A lab instrument's front door drops forward and is opened and shut by one small knob, often with gloves on.

- The knob sits on the door's gently curved steel front, on an M4 stud that stands 10.8 mm out.
- It is pulled with up to 15 N, along its axis for the most part, and must not slip out of gloved fingers.
- With the door fully down, the knob hangs 14° off the vertical. Its foot is then 33 mm above the top edge of a drawer front, which has to pass beneath it.
- It is wiped with water and 70% ethanol, at 5 to 40 °C.
- 300 a year.

Gloved fingers need something to hook behind, so the knob is thin at the foot and thick at the end. A 10 mm neck runs for 9 mm, then a cone widens to 16 mm. This gives a 3 mm step all round, and the 15 N pull doesn't depend on grip alone.

It is 27 mm long. With the door down, its end stays about 6 mm above the drawer front, so the drawer can still be pulled out. The outer end is rounded 6 mm, which leaves no edge for the fingers.

The shape is round throughout, so it is turned from 6061 aluminium bar in two chuckings; at 300 a year a mould or die would not pay. Black anodising stands up to the wiping.

The M4 thread is 12 mm deep, in a hole drilled to 15 mm. The stud enters only 10.8 mm, so the foot seats on the door before the stud runs out of thread.

CAD program (CadQuery, mm):

```python
"""Door knob."""

import cadquery as cq

PULL_D = 16
PULL_NECK = 10
PULL_CONE = (9, 15)
PULL_LONG = 27
PULL_ROUND = 6
PULL_THREAD = 12

r, neck = PULL_D / 2, PULL_NECK / 2

knob = (
    cq.Workplane("XZ")
    .moveTo(0, 0)
    .lineTo(neck, 0)
    .lineTo(neck, PULL_CONE[0])
    .lineTo(r, PULL_CONE[1])
    .lineTo(r, PULL_LONG - PULL_ROUND)
    .tangentArcPoint((r - PULL_ROUND, PULL_LONG), relative=False)
    .lineTo(0, PULL_LONG)
    .close()
    .revolve(360, (0, 0), (0, 1))
)
knob = knob.faces("<Z").workplane(origin=(0, 0, 0)).hole(4, PULL_THREAD)
knob = knob.faces("<Z").workplane(origin=(0, 0, 0)).hole(3.3, PULL_THREAD + 3)

result = knob
```
